Under each tray of a delivery robot runs a steel frame, and this is its rear cross member. Its middle is the datum.

Two steel arms, 19 mm square, meet its front face at x ±80 and are welded to it. The tray, 500 mm wide, lies on top. It has M4 studs at x ±224 that reach 8.5 mm below its underside and are clamped with lock nuts, 7 mm across flats and 5 mm high, from below. Nothing may hang lower than 25 mm under the tray. Guests see the ends and brush past them.

The worst load is a full 100 N set down over one stud. Food and drink get spilled here. A robot has three of these, so we need 3,000 a year.

Square tube of 19.05 × 1.5 mm continues the arms at their own height, so tray, arms and bar share one level and the welds are plain T-joints. It is sawn from mild steel and drilled in a jig.

With 100 N over a stud, the section at the arm's edge has a lever of 134 mm: 100 × 134 / 520 = 26 MPa.

A nut under the whole tube would need a longer stud and would squeeze the walls together. So the upper wall has a 5 mm hole for the stud, and the lower one a 12 mm hole through which nut and socket pass. The nut clamps the upper wall alone and stays hidden inside.

The bar is 484 mm long. Its ends lie 8 mm inside the tray's edges, which leaves room for plastic plugs that cover the cut tube. Powder coat over the welded frame keeps spills off the steel.

The part in OpenSCAD (millimetres):

```openscad
// Tray bar. It is drawn along z from one end, with its upper wall toward +y; its middle, the datum, is at z = 242.

$fn = 96;

SIDES = [1, -1];  // left, right
KEY_HOLE = 12;
TRAY_TUBE = 19.05;
TRAY_TUBE_WALL = 1.5;
CROSS_L = 484;
STUD_X = 224;
STUD_HOLE = 5;
TO_BACK = [-90, 0, 0];
STUD_HOLES = [[STUD_HOLE, 1], [KEY_HOLE, -1]];  // the nuts go in from below, and clamp the upper wall alone
length = CROSS_L;
w = TRAY_TUBE;
h = TRAY_TUBE;
wall = TRAY_TUBE_WALL;
eps = 0.01;

module rounded_rectangle(w, h, r) {
    offset(r = r)
        square([w - 2 * r, h - 2 * r], center = true);
}

module tube() {
    difference() {
        linear_extrude(height = length)
            rounded_rectangle(w, h, 2 * wall);
        translate([0, 0, -eps])
            linear_extrude(height = length + 2 * eps)
                rounded_rectangle(w - 2 * wall, h - 2 * wall, wall);
        for (s = SIDES, hole = STUD_HOLES)
            translate([0, hole[1] * h / 2, CROSS_L / 2 + s * STUD_X])
                rotate(TO_BACK)
                    cylinder(d = hole[0], h = 4 * wall, center = true);
    }
}

tube();
```
